- The plate under a conveyor belt on which a casualty lies. A 5 mm plastic sliding sheet covers it.
- Datum: the first rib's centre, on the bed's centre line.
- Eight ribs, 40 mm wide and 230 mm apart, carry it. Each has two M5 threads, 240 mm left and right of centre; these screws also hold the plastic.
- Side tubes: inner faces 315 mm from centre.
- Rollers, 76 mm across: axes 95 mm ahead of the first rib and 195 mm behind the last, 30 mm below the ribs' tops.
- Load: 1,350 N lying, up to half of it between two ribs; 200 N from a head at the rear edge.
- It moves with the bed, so mass matters. Wet at times.
- 20 a year.

Between two ribs the plate spans only 190 mm, so thin sheet will do. I choose 3 mm aluminium 5052-H32, laser-cut and left bare, since it resists the wet and the plastic covers it.

With 675 N on one span, the 624 mm wide strip sees 17 MPa at most. At the rear it overhangs the last rib by 125 mm, to carry the belt close to the drum. A head of 200 N there, borne by half the width, gives 53 MPa and bends the overhang by about 2.7 mm. The plate also tilts on the rib's rear edge, since the screws stand too far apart to clamp it there: if only the next rib's screws, 250 mm ahead, held it down, that would add 5.3 mm. So the edge sinks by up to 8 mm. It still clears the drum by 17 mm, and the belt follows it.

The plate is 624 × 1,800 mm, which leaves 3 mm to each side tube. Both ends stop about 27 mm short of the rollers at that height. Sixteen 5.5 mm holes match the ribs' threads, and corners of 10 mm radius spare hands and belt.

The part in build123d (millimetres):

```python
"""Bed deck. y runs to the rear, with the first rib's centre at y = 110; z = 0 is the ribs' tops."""

import math
from build123d import *

CLEAR = {3: 3.4, 4: 4.5, 5: 5.5, 6: 6.6, 8: 9, 10: 11, 12: 13.5, 16: 17.5, 20: 22}  # clearance holes


def grid(us, vs):
    return [(u, v) for u in us for v in vs]


def about(middle, half):
    return middle - half, middle + half


def row(first, pitch, count):
    return [first + k * pitch for k in range(count)]


RIB_Y = row(110, 230, 8)
DECK_Y = (65, 1865)
DECK_X = 312
DECK_T = 3
DECK_SCREWS = grid(about(0, 240), RIB_Y)


def spot(axis, u, v, w):
    """The point at w along the axis; u and v are the two other coordinates, in the order x, y, z."""
    return Vector(*{"x": (w, u, v), "y": (u, w, v), "z": (u, v, w)}[axis])


def sketch(axis, corners, w=0):
    """A face square to the axis through corners (u, v) or (u, v, radius)."""
    points, edges, ends = [spot(axis, c[0], c[1], w) for c in corners], [], []
    for k, (here, corner) in enumerate(zip(points, corners)):
        back, on = (points[k - 1] - here).normalized(), (points[(k + 1) % len(points)] - here).normalized()
        radius, half = corner[2] if len(corner) > 2 else 0, math.radians(back.get_angle(on)) / 2
        ends.append((here + back * (radius / math.tan(half)), here + on * (radius / math.tan(half))))
        if radius:
            edges.append(Edge.make_three_point_arc(ends[k][0], here + (back + on).normalized() * (radius / math.sin(half) - radius), ends[k][1]))
    edges += [Edge.make_line(a[1], b[0]) for a, b in zip(ends, ends[1:] + ends[:1]) if (a[1] - b[0]).length > 1e-6]
    return Face(Wire.combine(edges)[0])


def oblong(us, vs, radius=0):
    return [(us[0], vs[0], radius), (us[1], vs[0], radius), (us[1], vs[1], radius), (us[0], vs[1], radius)]


def prism(axis, corners, span, mode=Mode.ADD):
    extrude(sketch(axis, corners, span[0]), span[1] - span[0], dir=spot(axis, 0, 0, 1), mode=mode)


def block(xs, ys, zs, radius=0, mode=Mode.ADD):
    prism("z", oblong(sorted(xs), sorted(ys), radius), sorted(zs), mode)


def rounds(axis, diameter, spots, span, mode=Mode.ADD):
    with Locations(*(Plane(spot(axis, u, v, sum(span) / 2), z_dir=spot(axis, 0, 0, 1)) for u, v in spots)):
        Cylinder(diameter / 2, abs(span[1] - span[0]), mode=mode)


def holes(axis, diameter, spots, span):
    rounds(axis, diameter, spots, span, Mode.SUBTRACT)


with BuildPart() as deck:
    block(about(0, DECK_X), DECK_Y, (0, DECK_T), 10)
    holes("z", CLEAR[5], DECK_SCREWS, (0, DECK_T))

result = deck.part
```
